The dirty-water tank of a cleaning robot is rotomoulded in HDPE with an 8 mm wall, and a 0.15 bar vacuum draws its top and floor together. Towards the front two supports have to hold them apart, which makes 600 a year. On the support's upright axis the floor's underside lies 815 mm above the ground and the inside of the top at 942 mm; the top falls forward by 4 degrees. Each support holds up at most 0.05 m² of the top, or 750 N. It can only be brought in from below, the joint through the floor must be airtight, and the tank holds detergent and grit.

The vacuum only pushes, so the upper end needs no fastening: it just has to bear flat on the top. I saw it off at 4 degrees to match the slope. The lower end passes through a hole in the floor and stands 4 mm proud below, where a weld runs round it and seals it. That makes the prop 131 mm long on its axis.

It has to be HDPE, as the tank won't weld to anything else. Solid 50 mm bar offers 1,963 mm², so 750 N presses with 0.4 MPa, and the broad end spares the 8 mm wall a point load. At this length the bar is far from buckling. Two saw cuts make the whole piece, with no tool to pay for.

The part in build123d (millimetres):

```python
"""Front prop. Its origin lies on its axis at the inside of the tank's top, with z up and y forward.

The heights below count from the ground, and the places' y from the drive axle.
"""

import math
from build123d import *

SIDES = (-1, 1)
UP = (Align.CENTER, Align.CENTER, Align.MIN)


def cos(degrees):
    return math.cos(math.radians(degrees))


def tan(degrees):
    return math.tan(math.radians(degrees))


SEAM_Z = 600
RIM_Z = 972
TILT = 4  # degrees by which the tank's top falls forward, turned about a line at SEAM_Z over the axle; RIM_Z is its height before that
VACUUM_WALL = 8
ROOF_Z = 815
PROP_D, PROP_PROUD = 50, 4
CEILING_Z = SEAM_Z + (RIM_Z - VACUUM_WALL - SEAM_Z) / cos(TILT)  # inside of the recovery tank's top, over the axle
REAR_PROPS, FRONT_PROPS = [[Pos(s * x, y, CEILING_Z - y * tan(TILT)) for x, y in row for s in SIDES] for row in (((80, -40), (70, 115)), ((142, 325),))]


def disc(d, low, high, mode=Mode.ADD):
    with Locations((0, 0, low)):
        Cylinder(d / 2, high - low, align=UP, mode=mode)


place = FRONT_PROPS[0]
floor = ROOF_Z

with BuildPart() as prop:  # pushed up through the floor and welded round
    disc(PROP_D, round(floor - PROP_PROUD - place.position.Z), PROP_D)
    split(bisect_by=Plane.XY.rotated((-TILT, 0, 0)), keep=Keep.BOTTOM)

result = prop.part
```
